Joining a piston to two slanted drive pins, this piece turns one push into the opposed motion of two gripper jaws. Heights are from the floor of the piston's 3.5 mm socket, which is 1.3 mm deep and has an M2 screw coming up 2.8 mm through it. With the jaws shut, the stem passes a rubber seal at 1.65 to 2.85 and a 3.5 mm bearing hole at 2.85 to 4.05; both move 3.25 mm up the stem as the jaws open. The 2 x 10 mm hardened pins lie on axes that cross at 7.65, each 45° from the stem, with their tips 10.95 mm from the crossing; the jaws begin 3.95 mm along them. Above the bearing there is a pocket of 9.8 x 5.7 mm. The piston pushes with 54 N and pulls with 47 N, and one pin may take it all; 1,000 a year.

Two fits rule this piece: a smooth stem for the seal and bearing, and tight holes for the pins. A quench after machining would move the holes, so it is made from 42CrMo4 bar that is already hardened and tempered.

Head and stem are turned in one piece. The stem is ground to 3.47 mm, and a 0.4 mm lead-in at its end spares the seal at assembly. The head, turned to 9 mm, is then milled 5.2 mm thick, which leaves 0.4 and 0.25 mm to the pocket's walls. Its shoulders are cut square to the pins, 3.75 mm from the crossing, so each hole starts on a flat face and the jaws clear it by 0.2 mm. Each pin is held 2.8 mm deep with 0.002 to 0.018 mm of interference. The stem is 7.45 mm long, which keeps the head 0.15 mm off the pocket's floor when the jaws are open. An M2 thread in its end takes the piston's screw.

CAD program (FreeCAD, mm):

```python
"""Wedge. Origin: under the head, on the stem's axis."""

from math import cos, radians, sin, tan

import FreeCAD as App
import Part
from FreeCAD import Vector

M2 = (2, 0.4)
DRILL_POINT = 118
MOUTH = 0.1  # countersink at tapped and reamed holes
RAMP, SEAL_LEAD = tan(radians(30)), 0.4  # slope and length of the lead-ins that a seal passes
JAW_STROKE = 3.15  # of each jaw
STROKE = JAW_STROKE + 0.1  # of the piston, which first takes up the drive pins' play
GLAND_W = 1.2
SOCKET_DEEP = 1.3
STEM_HOLE, STEM_BEARING = 3.5, 1.2
STEM_D, STEM_ROOT = STEM_HOLE - 0.03, 0.2
LIP_T = 0.35
FLOOR_T = LIP_T + GLAND_W + STEM_BEARING
PIN_D = 2
PIN_ANGLE = 45
PIN_FOOT, PIN_FACE = 0.95, 3.75
WEDGE_HOLE = PIN_FACE - PIN_FOOT
PIN_PRESS = 0.01
PIN_PILOT, REAM_SHORT = 1.7, 0.55  # drilled ahead of a fit
HEAD_GAP = 0.15  # when open, over the pocket's floor
STEM_L = SOCKET_DEEP + STROKE + FLOOR_T + HEAD_GAP
STEM_THREAD, STEM_DRILL = 3.8, 4.5
HEAD_D, HEAD_T, HEAD_H = 9, 5.2, 4.2
CROSS_H = 0.2  # the pins' axes cross this far above the head's underside
SIDES = (1, -1)


def tap_drill(thread):
    return round(thread[0] - thread[1], 2)


def point_length(d):
    return d / 2 / tan(radians(DRILL_POINT / 2))


def hole(d, deep, pilot=None, drilled=None, mouth=MOUTH, point=True):
    """The room of a hole that runs down from z = 0: d to deep, then its pilot to drilled, with the drill's point or flat."""
    outline = [(0, 0), (d / 2 + mouth, 0), (d / 2, -mouth), (d / 2, -deep)]
    outline += [(pilot / 2, -deep), (pilot / 2, -drilled), (0, -drilled - point * point_length(pilot))] if pilot else [(0, -deep)]
    wire = Part.makePolygon([Vector(r, 0, z) for r, z in outline + outline[:1]])
    return Part.Face(wire).revolve(Vector(0, 0, 0), Vector(0, 0, 1), 360)


def tapped(thread, deep, drilled):
    return hole(thread[0], deep, tap_drill(thread), drilled)


def pin_plane(cross, along, side=1):
    """Square to a drive pin, so far along it from the point where the pins' axes cross."""
    way = Vector(side * sin(radians(PIN_ANGLE)), 0, cos(radians(PIN_ANGLE)))
    x_dir = Vector(-side * cos(radians(PIN_ANGLE)), 0, sin(radians(PIN_ANGLE)))
    return App.Placement(cross + way * along, App.Rotation(x_dir, Vector(0, 0, 0), way, "ZXY"))


WEDGE_CROSS = Vector(0, 0, CROSS_H)

# half profile in the YZ plane, with the root's fillet drawn in
stem_r = STEM_D / 2
stem = Part.makePolygon([
    Vector(0, 0, HEAD_H),
    Vector(0, 0, -STEM_L),
    Vector(0, stem_r - SEAL_LEAD * RAMP, -STEM_L),
    Vector(0, stem_r, SEAL_LEAD - STEM_L),
    Vector(0, stem_r, -STEM_ROOT),
])
bend = STEM_ROOT * (1 - cos(radians(45)))
root = Part.Arc(
    Vector(0, stem_r, -STEM_ROOT),
    Vector(0, stem_r + bend, -bend),
    Vector(0, stem_r + STEM_ROOT, 0),
).toShape()
head = Part.makePolygon([
    Vector(0, stem_r + STEM_ROOT, 0),
    Vector(0, HEAD_D / 2, 0),
    Vector(0, HEAD_D / 2, HEAD_H),
    Vector(0, 0, HEAD_H),
])
outline = Part.Wire(stem.Edges + [root] + head.Edges)
wedge = Part.Face(outline).revolve(Vector(0, 0, 0), Vector(0, 0, 1), 360)

# flats of the head
wedge = wedge.common(Part.makeBox(2 * HEAD_D, HEAD_T, 4 * STEM_L, Vector(-HEAD_D, -HEAD_T / 2, -2 * STEM_L)))

# slopes and the drive pins' holes
for side in SIDES:
    place = pin_plane(WEDGE_CROSS, PIN_FACE, side).toMatrix()
    above = Part.makeBox(2 * HEAD_D, 2 * HEAD_D, HEAD_D, Vector(-HEAD_D, -HEAD_D, 0))
    wedge = wedge.cut(above.transformed(place))
    pin_hole = hole(PIN_D - PIN_PRESS, WEDGE_HOLE, PIN_PILOT, WEDGE_HOLE + REAM_SHORT)
    wedge = wedge.cut(pin_hole.transformed(place))

# thread in the stem's end
stem_end = App.Placement(Vector(0, 0, -STEM_L), App.Rotation(Vector(1, 0, 0), 180))
wedge = wedge.cut(tapped(M2, STEM_THREAD, STEM_DRILL).transformed(stem_end.toMatrix()))

result = wedge
Part.show(result)
```
